The moving mast of a stacker has two upright rails, in which the fork carriage's rollers run. This is one of them, 600 a year.

Sideways distances are measured outward from the carriage's flank:
- Two carriage rollers, 110 mm across, fill 4 to 36 mm and stand 380 mm apart in height. They push fore and aft with up to 27 kN each, and may have about 1 mm of play.
- Wear pads on the carriage reach out to 42.5 mm and need a flat face to slide on, 0.5 mm away.
- The fixed mast begins at 66 mm.
- A roller axle with a 45 mm spigot, 18 mm long, goes into the rail's back on its middle line, 57.25 mm above the lower end. It carries 29 kN.
- Length: 1,974.25 mm, welded under a head plate.
- Greatest bending: 11 kN m, fore and aft.

The rollers push on two opposite faces and the pads on a third, which is a channel. I choose a rolled one, 147 x 56 mm and 18 mm thick. Its flanges stand 111 mm apart and give the 110 mm rollers 1 mm of play. The web's inner face lies at 43 mm for the pads and its back at 61 mm, 5 mm short of the fixed mast.

Its section modulus is about 143 cm³, so 11 kN m makes 77 MPa. S355 has ample reserve for that and welds to the head. A roller's 27 kN makes about 750 MPa of contact pressure, so the tracks' wear has to be tested.

Rolled stock needs only a saw cut and one hole. That hole is 45 mm wide through the web, and the 18 mm wall matches the spigot's length, so the axle can be welded on both sides. With the forks down, the carriage's lower pad lies over this spot, 0.5 mm away. The inner weld therefore goes into a 4 mm bevel round the spigot's end and must be ground flush with the web.

CAD program (CadQuery, mm):

```python
"""Inner rail. z = 0 is its lower end; y = 0 is the web's back, 61 mm outward from the carriage's flank, and +y points back to the carriage."""

import cadquery as cq

T13 = 12.7
T19 = 19.05
LEG_H = 60
LEG_Z = 18
BASE_Z = LEG_Z + LEG_H
FLOOR_Z = BASE_Z + T13
RAIL_W = 147
RAIL_H = 56
RAIL_WALL = 18
INNER_TOP = 2085
MAST_Z = FLOOR_Z + T19
INNER_LOW = MAST_Z + 1
STUB_SPIGOT = 45
INNER_STUB_Z = 168


def rail_section():
    w, inner = RAIL_W / 2, RAIL_W / 2 - RAIL_WALL
    return cq.Workplane("XY").polyline([
        (w, 0), (w, RAIL_H), (inner, RAIL_H), (inner, RAIL_WALL),
        (-inner, RAIL_WALL), (-inner, RAIL_H), (-w, RAIL_H), (-w, 0),
    ]).close()


def make_inner_rail():
    return (
        rail_section()
        .extrude(INNER_TOP - INNER_LOW)
        .faces("<Y")
        .workplane(origin=(0, 0, INNER_STUB_Z - INNER_LOW))
        .hole(STUB_SPIGOT)
    )


result = make_inner_rail()
```
